A piston-like aluminium carrier slides in an anodised, greased 18 H9 bore. At each end it needs a replaceable running surface, 2,000 a year in all.

Starting from a shoulder on the carrier, the seat is 13.4 mm in diameter and 10 mm long. A chamfered collar of 14.2 mm closes it, and your part must go on over that collar without tools. A 4.2 mm slot runs along the bore's top. A fin 3.8 mm thick rides in this slot and reaches 2.8 mm past the shoulder, down to 7.25 mm above the axis.

Other parts carry the weight, so the underside must stay off the bore. The roof takes up to 140 N when the carriage pitches, at speeds up to 1.5 m/s. Keep a few tenths of play; the load has a guide of its own.

Acetal slides well on greased anodised aluminium and is springy enough to snap on. The ring is split by a 2 mm gap at the bottom, where it carries nothing. To pass the 14.2 mm collar its 13.42 mm bore must grow by 0.78 mm, which opens the gap by about 2.5 mm.

The outside is 17.75 mm, for 0.25 mm of play in the bore. The underside is set in by a further 0.3 mm, so weight never reaches the ring. Its length is 9.7 mm, a loose fit in the 10 mm seat.

A notch at the top, 4.2 mm wide and 3 mm long, takes the fin's end. This stops the ring from turning and keeps the relieved side down. The ring is moulded along its axis and parted at mid-length; the 0.6 degree draft runs both ways from there and leaves a slight crown.

The model, in CadQuery:

```python
"""Wear ring. A split band, crowned by its draft, along z from the carrier's shoulder. y is up: it bears on the bore's roof and sides."""

import math
import cadquery as cq

LEAD = 0.3  # chamfer on the edges of the ring's ends
SLOT_W = 4.2
SEAT_Y = 37
SEAT_L = 10
RING_D, RING_BORE, RING_SLIT, RING_DRAFT = 17.75, 13.42, 2, 0.6  # 0.15 to 0.4 of play in the bore, which is sized to 18 H9
RING_L = SEAT_L - 0.3
RING_RELIEF = 0.3  # its underside stands this much further off the bore, so that other parts carry the weight
FIN_END = 40


def symmetric(half):
    """An outline from its right half, given from the bottom up."""
    return [*half, *[(-u, v) for u, v in reversed(half)]]


def turned(outline):
    """A solid of revolution about z from its (radius, height) outline."""
    return cq.Workplane("XZ").polyline(outline).close().revolve(360, (0, 0), (0, 1))


r, bore, crown = RING_D / 2, RING_BORE / 2, math.tan(math.radians(RING_DRAFT)) * RING_L / 2
outside = [(r - crown - LEAD, 0), (r - crown, LEAD), (r, RING_L / 2), (r - crown, RING_L - LEAD), (r - crown - LEAD, RING_L)]
ring = turned([(bore + crown + LEAD, 0), *outside, (bore + crown, RING_L), (bore, RING_L / 2), (bore + crown, LEAD)])
ring = ring.intersect(turned([(0, 0), *outside, (0, RING_L)]).translate((0, RING_RELIEF, 0)))

slit = (
    cq.Workplane("XZ")
    .polyline(symmetric([(RING_SLIT / 2 + crown, 0), (RING_SLIT / 2, RING_L / 2), (RING_SLIT / 2 + crown, RING_L)]))
    .close()
    .extrude(RING_D)
)
slot = cq.Workplane("XZ").rect(SLOT_W, FIN_END - SEAT_Y, centered=(True, False)).extrude(-RING_D)  # the fin's end keys it here

result = ring.cut(slit).cut(slot)
```
